- Holds a hand-held driving pendant on the outside of a vehicle. 60 a year.
- The pendant weighs 0.22 kg and is 28 mm thick, with thumb sticks on its front. It has two grips that hang down, with a notch between them 56 mm wide at the top and 72 at the bottom, 36 mm deep. It should hang by the bar above that notch. Its 5 mm lead leaves the bar's underside at half the thickness, 12 mm left of the middle seen from the front, and hangs straight down.
- The hook goes on a vertical cabinet corner: 1.5 mm steel sheet, rolled to R40, open behind for nuts.
- It must come free with one hand, upward, and stay put while the vehicle drives.
- Someone will lean on it: allow 100 N at its outer edge.
- Passers-by brush against it.

Leaning hands decide the thickness, not the pendant. One strip of 2.5 mm S235, 48 mm wide and bent twice, makes back, shelf and lip. At 100 N on the lip the shelf's root sees 100 x 36.75 / (48 x 2.5² / 6) = 74 MPa, a third of yield.

- The width leaves 4 mm a side in the notch, so the grips straddle the shelf and the pendant can't slide off sideways.
- A whole shelf would block the pendant's lead, and the bar would sit on it. So shelf and lip lack their left 19 mm, seen from the front, from 12 mm off the back's rear face outward. The lead hangs free, 4.5 mm from the shelf's side, which is more than the pendant can shift, and comes out forward. Behind the cut the shelf keeps its full width and still stops the left grip. Even if the 29 mm that stay carried the load alone right to the root, they would see 100 x 36.75 / (29 x 2.5² / 6) = 122 MPa, about half of yield.
- Back and lip are 34 mm apart, about 3 mm clear of the pendant at front and rear. The button heads of the screws fit in the rear gap.
- The lip stands about 15 mm above the shelf: enough to hold it on the move, low enough to lift over.
- A flat back touches a round corner only along one line, so both 4.5 mm holes lie on it, one above the other.
- It is tumbled before powder coating, to take off sharp edges. That alone would leave the corners pointed, and passers-by meet them: every corner of the blank is cut to R5.

The model, in CadQuery:

```python
"""Pendant hook. y points up and z out from the cabinet; the back's rear face lies at z = 0."""

import cadquery as cq

CLEAR = {3: 3.4, 4: 4.5, 5: 5.5, 6: 6.6, 8: 9.0, 10: 11.0}
T, W, DROP, OUT, LIP = 2.5, 48, 34, 38, 16
SCREWS = (5, -11)
LEAD = (19, 12)  # the cut's width, and where it starts off the back's rear face
CORNER = 5

# Section of the sheet, bent at an inside radius of T
under, floor = -DROP - T / 2, -DROP + T / 2
inner, front = OUT - T / 2, OUT + T / 2
hook = (
    cq.Workplane("YZ")
    .moveTo(12, 0)
    .lineTo(under + 2 * T, 0)
    .tangentArcPoint((under, 2 * T), relative=False)
    .lineTo(under, front - 2 * T)
    .tangentArcPoint((under + 2 * T, front), relative=False)
    .lineTo(LIP - DROP, front)
    .lineTo(LIP - DROP, inner)
    .lineTo(floor + T, inner)
    .tangentArcPoint((floor, inner - T), relative=False)
    .lineTo(floor, 2 * T)
    .tangentArcPoint((floor + T, T), relative=False)
    .lineTo(12, T)
    .close()
    .extrude(W / 2, both=True)
)

# the pendant's lead hangs here, and comes out forward
hook = hook.cut(
    cq.Workplane("XY", origin=(LEAD[0] - 3 * W / 2, 0, LEAD[1]))
    .box(W, 3 * DROP, OUT, centered=(False, True, False))
)

# only the blank's corners have edges as short as the sheet is thick
hook = hook.edges().filter(lambda edge: edge.Length() < T + 0.1).fillet(CORNER)

result = (
    hook.copyWorkplane(cq.Workplane("XY", origin=(0, 0, T)))
    .pushPoints([(0, y) for y in SCREWS])
    .hole(CLEAR[4], T)
)
```
